A box tube holds two springs side by side, and you are designing the member between them that carries the pull to the post below. x runs from the case's front face, z up from its axis.

- Tube inside: 62 mm wide, 27 high; wall 1.5.
- Springs: 26.4 mm outside, 17.5 mm either side of the middle.
- Front plate: inner face at x = 4. End cap: outer face at x = 207, with M4 × 130 screws. Both have M4 holes at z = ±9.5.
- A crosshead comes as near as x = 91.
- Post: under the tube, with an M5 thread at x = 57 and 4 mm dowels at x = 51 and 63, which reach 5 mm into the tube. A 9.5 mm hole in the tube's top gives access at x = 57.

The cord pulls forward with 590 N, 17.5 mm off the middle. 200 a year.

The springs leave 8.6 mm between them, so an 8 mm plate on edge fits with 0.3 mm on each side. Its outline is laser-cut from aluminium; the holes are drilled, reamed and tapped in a jig.

It starts against the front plate and ends at x = 90, just short of the crosshead. Each end has two M4 threads, 14 mm deep; the long cap screws reach x = 77, so they hold over 13 mm. The height is 26.8 mm, 0.2 mm less than the tube's.

The pull is off centre: 590 × 17.5 mm is 10.3 N m, which the dowels, 12 mm apart, take with 860 N each. With their share of the direct pull that is about 910 N, or 45 MPa on 4 × 5 mm of aluminium. The screw therefore takes no shear. It holds the case down, which the pull, 15 mm above the post, tries to tilt.

Its head sits in a notch 11 mm wide, cut down to z = 6. It goes in through the tube's top and squeezes the tube's floor between spine and post.

The model, in CadQuery:

```python
"""Case spine. Parts the springs, and ties nose and cap to the post."""

import cadquery as cq

PITCH = {2: 0.4, 3: 0.5, 4: 0.7, 5: 0.8, 6: 1, 8: 1.25, 10: 1.5, 12: 1.75}
CLEAR = {2: 2.4, 3: 3.4, 4: 4.5, 5: 5.5, 6: 6.6, 8: 9}
TIGHT = 0.02


def pm(a, about=0):
    return about - a, about + a


CASE = (65, 30)
CASE_WALL = 1.5
NOSE_L = 4
SPINE_END = 90
SPINE_T = 8
TIE_Z = 9.5
POST_SCREW_X = 57
POST_SCREW_Z = 6
POST_DOWELS = pm(6, POST_SCREW_X)
POST_DOWEL = (4, 12)


def tapped(m, depth):
    """A blind thread with its tap drill two pitches deeper, as sizes for cboreHole."""
    pitch = PITCH[m]
    return round(m - pitch + 0.01, 1), m, depth, depth + 2 * pitch


CASE_ROOM = (CASE[0] / 2 - CASE_WALL, CASE[1] / 2 - CASE_WALL)

h, (start, end) = CASE_ROOM[1], pm(5.5, POST_SCREW_X)

spine = (
    cq.Workplane("XZ")
    .polyline([
        (NOSE_L, -h), (SPINE_END, -h), (SPINE_END, h - 0.2), (end, h - 0.2),
        (end, POST_SCREW_Z), (start, POST_SCREW_Z), (start, h - 0.2), (NOSE_L, h - 0.2),
    ])
    .close()
    .extrude(SPINE_T / 2, both=True)
    .edges(cq.selectors.BoxSelector((start - 1, -1, POST_SCREW_Z - 1), (end + 1, 1, POST_SCREW_Z + 1)))
    .fillet(1)
)
spine = (
    spine.copyWorkplane(cq.Workplane("ZY", origin=(NOSE_L, 0, 0)))
    .pushPoints([(z, 0) for z in pm(TIE_Z)])
    .cboreHole(*tapped(4, 14))
)
spine = (
    spine.copyWorkplane(cq.Workplane("YZ", origin=(SPINE_END, 0, 0)))
    .pushPoints([(0, z) for z in pm(TIE_Z)])
    .cboreHole(*tapped(4, 14))
)
spine = (
    spine.copyWorkplane(cq.Workplane("XY", origin=(POST_SCREW_X, 0, POST_SCREW_Z)))
    .hole(CLEAR[5], CASE[1])
)
spine = (
    spine.copyWorkplane(cq.Workplane("YX", origin=(0, 0, -h)))
    .pushPoints([(0, x) for x in POST_DOWELS])
    .hole(POST_DOWEL[0] + TIGHT, 6)
)

result = spine
```
